House a servo motor's signal board and its data socket.

- Datum: centre of the gasket face; x across the motor, y toward the shaft end, z up.
- Pad below: 84 x 40 mm, with M3 threads at x = ±38.5, y = ±16.5 mm.
- Board: 65 x 32 x 1.6 mm, with M2.5 screws at (-28.5, 12), (28.5, 12) and (-4, -12). It goes in from below; its upper face lies at z = 2 mm.
- Socket: M20 x 1.5, thread 7 mm long, collar 25 mm, sealed by an O-ring on its face. It points to the rear. Its ribbon loops up to z = 33 mm above a plug at x = 20 mm.
- A swivelling power plug can reach x = 2.1 mm above z = 16 mm.
- Dust and splashes.
- 10,000 a year.

The shell has to shield electronics, hold threads and keep out water, so it is die cast in aluminium A380. The gasket face is then milled, and the holes and socket seat are machined.

A low box, 12 mm high with 2.5 mm walls, covers the board. Its inside steps round the four screws, which stay outside the seal. Three bosses end at z = 2 mm and take the board from below.

Only the socket needs height, so a narrow tower, 28 mm wide and 39 mm high, rises at x = 20 mm. Its near side lies at x = 6 mm, 3.9 mm clear of the power plug. The rear wall is at least 5 mm thick for the M20 thread. It is cast up to 1 mm proud and spot-faced to 26 mm, which gives the O-ring a flat, smooth seat.

The model, in CadQuery:

```python
"""Module shell."""

from math import radians, tan
import cadquery as cq

STOCK = 0.6  # on faces that are machined
DRAFT_LONG = 1
DRAFT = 1.5
DRAFT_BORE = 2
DRAFT_PIN = 3
DRAFT_SHORT = 3.5
WALL = 4
TAP_DRILL = {2.5: 2.05, 3: 2.5, 4: 3.3, 5: 4.2, 6: 5, 12: 10.2, 20: 18.5}
CLEARANCE = {2.5: 2.7, 3: 3.4, 4: 4.5, 5: 5.5, 6: 6.6}
DRILL_POINT = 140
PAD_M = 3
BOARD_M = 2.5
OUTLET_X, OUTLET_Y, OUTLET_D, OUTLET_H = 20, -3, 28, 39
MODULE_L, MODULE_W, MODULE_H, MODULE_WALL, MODULE_R, MODULE_CORNER = 84, 40, 12, 2.5, 3.5, 7.8
MODULE_SCREWS = [(i * (MODULE_L / 2 - MODULE_R), j * (MODULE_W / 2 - MODULE_R)) for i, j in ((1, 1), (-1, 1), (-1, -1), (1, -1))]
SOCKET_M = 20
SOCKET_H = 25
SOCKET_FACE = 18.5
SOCKET_WALL = 5
SOCKET_D = 25
BOARD_SEAT = 2
BOARD_SCREWS, BOARD_BOSS_D, BOARD_THREAD, BOARD_DRILLED = [(-28.5, 12), (28.5, 12), (-4, -12)], 5.5, 5.5, 7


def slope(length, angle):
    return length * tan(radians(angle))


def outline(corners):
    """A sketch through corners (x, y, radius)."""
    points = [cq.Vector(x, y) for x, y, _ in corners]
    sketch = cq.Sketch().face(cq.Wire.makePolygon(points, close=True))
    for x, y, radius in corners:
        sketch = sketch.reset().vertices(cq.selectors.NearestToPointSelector((x, y, 0))).fillet(radius)
    return sketch.reset()


def revolved(corners):
    """A half section (radius, z) revolved about z."""
    return cq.Workplane("XZ").polyline(corners).close().revolve(360, (0, 0, 0), (0, 1, 0))


def drafted(sketch, z, length, angle, end_radius):
    """A prism that narrows upward from its sketch at z, with its far edge rounded."""
    return (
        cq.Workplane("XY", origin=(0, 0, z))
        .placeSketch(sketch)
        .extrude(length, taper=angle)
        .faces(">Z")
        .edges()
        .fillet(end_radius)
    )


def boss(diameter, length, angle=DRAFT_BORE):
    """A cone of that diameter at z = 0 that widens toward z = length."""
    return revolved([(0, 0), (diameter / 2, 0), (diameter / 2 + slope(length, angle), length), (0, length)])


def point_length(diameter):
    return slope(diameter / 2, 90 - DRILL_POINT / 2)


def tapped_hole(size, thread, drilled):
    """A blind tapped hole above z = 0."""
    core = TAP_DRILL[size]
    return revolved([(0, 0), (size / 2, 0), (size / 2, thread), (core / 2, thread), (core / 2, drilled), (0, drilled + point_length(core))])


def rounded_box(length, width, radius):
    return [(i * length / 2, j * width / 2, radius) for i, j in ((1, 1), (-1, 1), (-1, -1), (1, -1))]


def module_room(wall, corner=MODULE_CORNER):
    """The inside of the signal module, which passes round its four screws."""
    x, y, bx, by = MODULE_L / 2 - wall, MODULE_W / 2 - wall, MODULE_L / 2 - corner, MODULE_W / 2 - corner
    quarter = [(x, by, 0.4 * (corner - wall)), (bx, by, 0.5 * (corner - wall)), (bx, y, 0.4 * (corner - wall))]
    half = quarter + [(-a, b, r) for a, b, r in reversed(quarter)]
    return half + [(-a, -b, r) for a, b, r in half]


def outlet_sketch(radius, back):
    """The signal outlet from above: round in front, flat behind."""
    left, right, front = OUTLET_X - radius, OUTLET_X + radius, OUTLET_Y + radius
    return outline([(left, -back, 2.5), (right, -back, 2.5), (right, front, radius - 1), (left, front, radius - 1)])


def module_casting():
    roof, foot = MODULE_H - MODULE_WALL, MODULE_H - 2
    casting = (
        drafted(outline(rounded_box(MODULE_L, MODULE_W, MODULE_R)), -STOCK, MODULE_H + STOCK, DRAFT, 0.6)
        .union(drafted(outlet_sketch(OUTLET_D / 2, SOCKET_FACE + 1), foot, OUTLET_H - foot, DRAFT_LONG, 1))
        .cut(drafted(outline(module_room(MODULE_WALL)), -STOCK, roof + STOCK, DRAFT_PIN, 1))
        .cut(drafted(outlet_sketch(OUTLET_D / 2 - 2, SOCKET_FACE - SOCKET_WALL), roof, OUTLET_H - MODULE_WALL - roof, DRAFT_BORE, 1))
    )
    for x, y in BOARD_SCREWS:
        casting = casting.union(boss(BOARD_BOSS_D, foot - BOARD_SEAT, DRAFT_SHORT).translate((x, y, BOARD_SEAT)))
    return casting


SOCKET_PLANE = cq.Plane(origin=(OUTLET_X, -SOCKET_FACE, SOCKET_H), xDir=(1, 0, 0), normal=(0, -1, 0))

# Machine the open face at z = 0, then drill the holes
shell = module_casting().cut(cq.Workplane("XY").rect(2 * MODULE_L, 2 * MODULE_W).extrude(-2 * STOCK))
shell = shell.cut(cq.Workplane("XY").pushPoints(MODULE_SCREWS).circle(CLEARANCE[PAD_M] / 2).extrude(MODULE_H))
for x, y in BOARD_SCREWS:
    shell = shell.cut(tapped_hole(BOARD_M, BOARD_THREAD, BOARD_DRILLED).translate((x, y, BOARD_SEAT)))

# Spot face and thread for the signal socket
shell = shell.cut(cq.Workplane(SOCKET_PLANE).circle(SOCKET_D / 2 + 0.5).extrude(WALL))
shell = shell.cut(cq.Workplane(SOCKET_PLANE).circle(SOCKET_M / 2).extrude(-2 * SOCKET_WALL))

result = shell
```
